A laser seam sensor has to look ahead of a robot's welding torch from a fixed place. Design the piece that holds it out.

Datum: the robot's tool flange face, on the torch axis. "Ahead" is along the torch, "up" is away from it.

It stands on a ring's flat lug: 60 mm up, 32 mm wide between edges rounded to 4 mm, from 13 to 28 mm ahead, with two M5 threads 20.5 mm ahead and 11 mm to either side of the centre. The sensor hangs on an insulating plate, 8 mm thick, that lies against the piece's left side, as one looks ahead, 18 mm from the centre plane. The plate's two M5 screws, 16 mm long, are at 66 ahead and 114 up, and at 100 ahead and 106 up.

The sensor weighs 0.52 kg, centred about 190 mm ahead and 103 up. Expect 5 g in fast moves. The torch's mount below is 94 mm in diameter. Spatter everywhere. 400 a year.

At 5 g the sensor pulls with 0.52 × 9.81 × 5 = 26 N, about 168 mm ahead of the foot: 4.3 N m. That is little for metal, but the sensor must not shake, so I make a solid bracket instead of a bent sheet. It is milled from 6061 and painted against spatter.

It is 36 mm thick, so one flat side lies exactly 18 mm off centre and carries the insulating plate. The outline rises from the lug and leans forward to end just past the second plate screw. A hollow of 12 mm radius rounds the inner corner, and the underside stays well clear of the torch mount.

Two M5 screws go down into the lug. Their heads sit 10 mm above it, at the bottom of deep counterbores that a long key reaches from the top. The plate's screws go into blind threads in the side.

The part in build123d (millimetres):

```python
"""Sensor arm. x runs ahead, with the tool flange face at x = 112; y runs to the left and z up, both from the torch axis."""

import math
from collections import namedtuple
from build123d import *

def on_s(s, x=0, z=0, way=1):
    return Plane((x, -s, z), (1, 0, 0), (0, -way, 0))


def on_z(z, x=0, y=0, way=1):
    return Plane((x, y, z), (1, 0, 0), (0, 0, way))


def polar(radius, angle, u=0, v=0):
    return u + radius * math.cos(math.radians(angle)), v + radius * math.sin(math.radians(angle))


PITCH = {3: 0.5, 4: 0.7, 5: 0.8, 6: 1, 8: 1.25, 10: 1.5, 12: 1.75, 16: 2}
CLEARANCE = {3: 3.4, 4: 4.5, 5: 5.5, 6: 6.6, 8: 9, 10: 11, 12: 13.5, 16: 18}
COUNTERBORE = {3: 6.5, 4: 8, 5: 10, 6: 11, 8: 15, 10: 18, 12: 20}
Bolts = namedtuple("Bolts", "d length on spots grip way", defaults=(1,))
ADAPTER_END = 125
RING_END = 140
RING_LUG = 60
ARM_THICK = 36
SENSOR_PLATE = 8
SENSOR_ARM_SCREWS = Bolts(5, 20, on_z(RING_LUG + 10, (ADAPTER_END + RING_END) / 2), [(0, -11), (0, 11)], 10)
SENSOR_PLATE_SCREWS = Bolts(5, 16, on_s(-ARM_THICK / 2 - SENSOR_PLATE), [(178, 114), (212, 106)], SENSOR_PLATE, -1)


def half_section(outline, on):
    """The (radius, height) outline about the plane's normal. A third value breaks that corner: a chamfer, or a radius if it is negative."""
    points = [Vector(*p[:2]) for p in outline]
    with BuildSketch(Plane(on.origin, on.x_dir, -on.y_dir)) as half:
        with BuildLine():
            ends = []
            for k, corner in enumerate(points):
                back, ahead = (points[k - 1] - corner).normalized(), (points[(k + 1) % len(points)] - corner).normalized()
                size = outline[k][2] if len(outline[k]) > 2 else 0
                reach = size if size >= 0 else -size / math.tan(math.radians(back.get_angle(ahead)) / 2)
                ends.append((corner + back * reach, corner + ahead * reach))
                if size > 0:
                    Line(*ends[-1])
                elif size < 0:
                    TangentArc(*ends[-1], tangent=-back)
            for k in range(len(ends)):
                Line(ends[k - 1][1], ends[k][0])
        make_face()
    return half.sketch


def turned(outline, on=Plane.XY, mode=Mode.ADD):
    revolve(half_section(outline, on), Axis(on.origin, on.z_dir), mode=mode)


def tangents(circles):
    """The straight runs of a band laid anticlockwise round circles (u, v, radius); a negative radius is a hollow."""
    runs = []
    for (u0, v0, r0), (u1, v1, r1) in zip(circles, circles[1:] + circles[:1]):
        side = math.degrees(math.atan2(v1 - v0, u1 - u0) - math.acos((r0 - r1) / math.hypot(u1 - u0, v1 - v0)))
        runs.append((polar(r0, side, u0, v0), polar(r1, side, u1, v1), side))
    return runs


def wrapped(circles, on, grow=0):
    """The outline round those circles, grown all round."""
    circles = [(u, v, r + grow) for u, v, r in circles]
    runs = tangents(circles)
    with BuildSketch(on) as outline:
        with BuildLine():
            for k, (u, v, r) in enumerate(circles):
                turn = (runs[k][2] - runs[k - 1][2]) % 360 - 360 * (r < 0)
                ThreePointArc(runs[k - 1][1], polar(r, runs[k - 1][2] + turn / 2, u, v), runs[k][0])
                Line(*runs[k][:2])
        make_face()
    return outline.sketch


def slab(circles, on, height, grow=0, mode=Mode.ADD):
    extrude(wrapped(circles, on, grow), abs(height), on.z_dir * math.copysign(1, height), mode=mode)


def places(bolts, piece=Location()):
    """Where the heads bear, z toward the head; as seen from a piece that stands at the place given."""
    return [piece.inverse() * bolts.on.location * Pos(*spot) * Rot(180 * (bolts.way < 0), 0, 0) for spot in bolts.spots]


def cut_at(spots, outline):
    with BuildPart() as tool:
        turned(outline)
    with Locations(*spots):
        add(tool.part, mode=Mode.SUBTRACT)


def thread_depth(bolts):
    return bolts.length - bolts.grip + 2 * PITCH[bolts.d]


def tapped(bolts, piece=Location(), through=0):
    """The threads for these screws: blind, with the drill's run-out and point, or through so much."""
    r, core, top = bolts.d / 2, (bolts.d - PITCH[bolts.d]) / 2, -bolts.grip
    end = top - (through or thread_depth(bolts))
    floor = end - 2 * PITCH[bolts.d]
    cut_at(places(bolts, piece), [(0, top + 0.3), (r, top + 0.3), (r, end)] + ([(0, end)] if through else [(core, end), (core, floor), (0, floor - core * math.tan(math.radians(20)))]))


def drilled(bolts, piece=Location(), sunk=0):
    """The clearance holes for these screws, counterbored so deep."""
    r, big = CLEARANCE[bolts.d] / 2, COUNTERBORE.get(bolts.d, 0) / 2
    cut_at(places(bolts, piece), [(0, -bolts.grip - 0.5), (r, -bolts.grip - 0.5), (r, 0)] + ([(big, 0), (big, sunk), (0, sunk)] if sunk else [(0, 0)]))


SENSOR_ARM_PLAN = [(ADAPTER_END + 3, RING_LUG + 2, 2), (RING_END, RING_LUG + 2, 2), (158, 80, -12), (218, 96, 8), (218, 114, 8), (170, 118, 10), (ADAPTER_END + 11, 98, 10)]

with BuildPart() as arm:
    slab(SENSOR_ARM_PLAN, on_s(-ARM_THICK / 2), ARM_THICK)
    drilled(SENSOR_ARM_SCREWS, sunk=60)
    tapped(SENSOR_PLATE_SCREWS)

result = arm.part
```
